This is the visible polished brass skin of a desk lamp's base, 2,000 a year, for dry rooms. Measured from the desk, it rests on an iron weight whose top is a flat 26 mm across at 78.2 mm. The weight widens to 100 mm across at 40 mm, 160 at 20 and 193 from 18 down to 5. A column foot 27 mm across presses on the crown, drawn down by a 10 mm pipe on the centre line. The cover should hide the edge of a plate 190 mm across that lies between 2 and 5 mm, without touching the desk. At the back a cord leaves 10.5 mm up, through a rubber grommet made for a 10 mm hole in a panel about 1 mm thick. Footprint: 225 mm at most.

Weight and column carry the load, so the cover is only a skin: C260 sheet 0.8 mm thick, spun, polished and lacquered. Spinning suits 2,000 a year because it needs a former and no press tools.

The crown is flat over about 27 mm, so the column's foot squeezes it evenly against the weight. From there a dome of 96 mm radius falls to a stepped brim and an upright rim 200 mm across. The rim clears the weight by 2.7 mm all round, so only the crown locates on it.

The rim stops 2.5 mm above the desk and hides nearly all of the plate's edge. Its inside corner is 1.6 mm, two walls, which spins without thinning badly. The 10.3 mm pipe hole and the 10 mm grommet hole are cut after spinning.

The part in CadQuery (millimetres):

```python
"""Base cover."""

import cadquery as cq

PIPE_HOLE = 10.3
BASE_D, BASE_H, COVER_T = 200, 79, 0.8
RIM_LOW, RIM_TOP = 2.5, 20
CROWN_R, DOME_R = 15, 96  # the flat under the column; the dome's curve
DOME_FOOT, BRIM_STEP = (68, 37), [(80, 30), (85, 25)]
CORD_Z = 10.5
GROMMET_HOLE = 10
SPARE = 1  # the profile runs this far past the pipe hole and the rim, to be trimmed


def cover_line():
    """The inside of the base cover, from the crown to the rim."""
    top, r = BASE_H - COVER_T, BASE_D / 2 - COVER_T
    start, low = PIPE_HOLE / 2 - SPARE, RIM_LOW - SPARE
    line = (
        cq.Workplane("XZ")
        .moveTo(start, low)
        .lineTo(start, top)
        .lineTo(CROWN_R, top)
        .radiusArc(DOME_FOOT, DOME_R)
        .lineTo(*BRIM_STEP[0])
        .lineTo(*BRIM_STEP[1])
        .lineTo(r, RIM_TOP)
        .lineTo(r, low)
        .close()
    )
    face = cq.Face.makeFromWires(line.val())
    for (x, z), radius in zip([(CROWN_R, top), DOME_FOOT, *BRIM_STEP, (r, RIM_TOP)], (10, 14, 14, 14, 1.6)):
        corner = cq.Workplane(obj=face).vertices(cq.selectors.NearestToPointSelector((x, 0, z)))
        face = face.fillet2D(radius, corner.vals())
    return face.outerWire()


inside = cover_line()
outside = inside.offset2D(COVER_T)[0]

cover = (
    cq.Workplane("XZ")
    .add(outside)
    .add(inside)
    .toPending()
    .revolve(360, (0, 0, 0), (0, 1, 0))
)

# open the pipe hole and the underside
cover = cover.cut(cq.Workplane("XY").circle(PIPE_HOLE / 2).extrude(BASE_H + 1))
cover = cover.cut(cq.Workplane("XY").circle(BASE_D).extrude(RIM_LOW))

# the cord's grommet hole, in the back of the rim
cover = cover.cut(
    cq.Workplane("XZ", origin=(0, BASE_D / 2, CORD_Z))
    .circle(GROMMET_HOLE / 2)
    .extrude(3, both=True)
)

result = cover
```
